Three joints, two with motors, move a drone's camera. Each needs a fixed rear part that closes it and carries the bearings.

Datum: the front face of the mounting plate, on the joint's axis; z runs forward, mm.

- Plate: an 18 hole, and holes for M2.5 screws on a 65 circle, every 60° from 0 and at ±15°.
- Motor housing from z = 2: 70 outside, 60.04 bore, with threads to match.
- Bearings, 15 x 28 x 7, at z = 8 to 15 and 25 to 32. The front one must not creep forward. The joint without a motor has only one, at z = 9 to 16, which must stay free to slide along the spindle.
- Encoder board at z = 3: 45 outside, 25 inside, M2 screws at radius 18, at 120 and 240°.
- Motor leads: a 7 sleeve at radius 25.5, at 30°.
- Six leads, 1.6 thick, pass through the middle.

Worst landing: 280 N across the axis at z = 135. Sixty a year.

The spindle is a cantilever: 280 N x 127 mm = 36 N m where the rear bearing begins. With 15 mm outside and a 10 mm bore for the leads, that gives about 135 MPa. 7075-T6 carries it with room to spare.

The thin floor is the softer part. A collar, 24 mm across and 3 mm high, spreads the bending into it and still fits inside the board's 25 mm hole. An 18.6 mm neck then forms the rear bearing's shoulder.

The journal is 14.98 mm, a slip fit, with retaining compound in the two driven joints. The third joint's journal gets none, so that the bearing can slide. A circlip groove at z = 32 holds the front bearing.

Registers of 17.8 and 60 mm centre the piece in plate and housing. Lid and spindle are turned as one piece, so both bearings run true to the motor. The screw holes are 2.9 mm.

CAD program (FreeCAD, mm):

```python
"""Joint lid."""

import math

import FreeCAD as App
import Part
from FreeCAD import Vector

CLEAR = {2: 2.4, 2.5: 2.9, 3: 3.4, 4: 4.5}  # clearance holes
LEAD_IN = 0.5
SLEEVE_D = 7
ENCODER_BORE = 25
ENCODER_R = 18
ENCODER_SCREWS = (120, 240)
WIRE_R, WIRE_AT = 25.5, 30  # where the leads leave a lid
SLIDE = 0.02
JOINT_D = 70
JOINT_PCD = 65
JOINT_LID = 2
JOINT_FLOOR = 3
JOINT_PILOT = 18
JOINT_MOTOR = dict(d=60, stack=10, ends=4.5, gap_d=43, bore=33, rim=1.8)  # frameless 60 x 10
JOINT_BEARING, JOINT_BEARINGS = (15, 28, 7, 19.2), (8, 25)  # 6902: bore, outside, width, inner ring
JOINT_TIP = 34.5
JOINT_BORE = 10
JOINT_NECK = 18.6
JOINT_COLLAR = (ENCODER_BORE - 1, 6)  # spreads the spindle's bending into the lid's floor
CLIP_GROOVE = (14.3, 1.1)  # DIN 471, 15 x 1
ROLL_SCREW_AT = 15


def polar(r, angle, z=0):
    return Vector(r * math.cos(math.radians(angle)), r * math.sin(math.radians(angle)), z)


def circle_of(r, count, start=0):
    return [polar(r, start + k * 360 / count) for k in range(count)]


def section(profile):
    """Half the section of a round piece, from (diameter, z) or (diameter, z, chamfer) corners."""
    points = [Vector(d / 2, 0, z) for d, z in chamfered(profile)]
    return Part.Face(Part.makePolygon(points + points[:1]))


def chamfered(profile):
    points = []
    for k, (d, z, *edge) in enumerate(profile):
        if not edge:
            points.append((d, z))
            continue
        for other in (profile[k - 1], profile[(k + 1) % len(profile)]):
            share = edge[0] / math.hypot((other[0] - d) / 2, other[1] - z)
            points.append((d + (other[0] - d) * share, z + (other[1] - z) * share))
    return points


def drill(d, at):
    return Part.makeCylinder(d / 2, 12, at - Vector(0, 0, 6))


CLIP_Z = JOINT_BEARINGS[1] + JOINT_BEARING[2]
JOINT_SCREWS = circle_of(JOINT_PCD / 2, 6)
ROLL_SCREWS = JOINT_SCREWS + [polar(JOINT_PCD / 2, side * ROLL_SCREW_AT) for side in (1, -1)]  # every lid and housing has these holes
BOARD_SCREWS = [polar(ENCODER_R, a) for a in ENCODER_SCREWS]
JOINT_JOURNAL = JOINT_BEARING[0] - SLIDE
JOINT_LID_PROFILE = [
    (JOINT_BORE, -2, LEAD_IN), (JOINT_PILOT - 0.2, -2, LEAD_IN), (JOINT_PILOT - 0.2, 0), (JOINT_D, 0, 0.3), (JOINT_D, JOINT_LID), (JOINT_MOTOR["d"], JOINT_LID),
    (JOINT_MOTOR["d"], JOINT_FLOOR, 0.3), (JOINT_COLLAR[0], JOINT_FLOOR), (*JOINT_COLLAR, LEAD_IN), (JOINT_NECK, JOINT_COLLAR[1]),
    (JOINT_NECK, JOINT_BEARINGS[0]), (JOINT_JOURNAL, JOINT_BEARINGS[0]), (JOINT_JOURNAL, CLIP_Z),
    (CLIP_GROOVE[0], CLIP_Z), (CLIP_GROOVE[0], CLIP_Z + CLIP_GROOVE[1]), (JOINT_JOURNAL, CLIP_Z + CLIP_GROOVE[1]),
    (JOINT_JOURNAL, JOINT_TIP, 0.3), (JOINT_BORE, JOINT_TIP, LEAD_IN)]
profile = JOINT_LID_PROFILE
screws = ROLL_SCREWS
thread = 2.5

piece = section(profile).revolve(Vector(0, 0, 0), Vector(0, 0, 1), 360)
holes = [drill(CLEAR[thread], at) for at in screws]
holes += [drill(2, at) for at in BOARD_SCREWS]  # M2
holes.append(drill(SLEEVE_D, polar(WIRE_R, WIRE_AT)))

result = piece.cut(holes)
Part.show(result)
```
